Under the cast base of a painting robot, a round service opening of 150 mm must be closed against solvent vapour outside and purge air at up to 0.04 MPa inside. The cover lies in a recess 188 mm in diameter and 8.5 mm deep, concentric with the opening, on a gasket 0.8 mm thick when squeezed and open inside 164 mm; ten M4 threads are equally spaced on a 170 mm circle, and cover and 4 mm high screw heads must all stay above the floor on which the base stands. The yearly need is 400.

The air pushes with 0.04 × π/4 × 164² = 845 N, or 85 N a screw, so the screws have an easy task. The plate's stiffness and the depth of the recess decide its thickness.

Taken as simply supported on the screw circle, a 3 mm steel disc sees 1.24 × 0.04 × 85²/3² = 40 MPa and bows about 0.26 mm. At 2 mm it would bow nearly 0.9 mm and tilt more on its gasket. Gasket, plate and heads add up to 0.8 + 3 + 4 = 7.8 mm, which leaves 0.7 mm to the floor; a 4 mm plate would stand proud.

The disc is laser-cut from DC01 sheet and zinc plated against damp floors. Its 186 mm diameter leaves 1 mm all round in the recess. Ten 4.5 mm holes match the threads.

CAD program (CadQuery, mm):

```python
"""Bottom plate."""

import cadquery as cq

CLEAR = {2.5: 2.9, 3: 3.4, 4: 4.5, 5: 5.5, 6: 6.6, 8: 9, 10: 11, 16: 18}

BOTTOM_D = 186
BOTTOM_T = 3
BOTTOM_SCREWS = 170, 10

pcd, count = BOTTOM_SCREWS

result = (
    cq.Workplane("XY")
    .circle(BOTTOM_D / 2)
    .polarArray(pcd / 2, 0, 360, count)
    .circle(CLEAR[4] / 2)
    .extrude(BOTTOM_T)
)
```
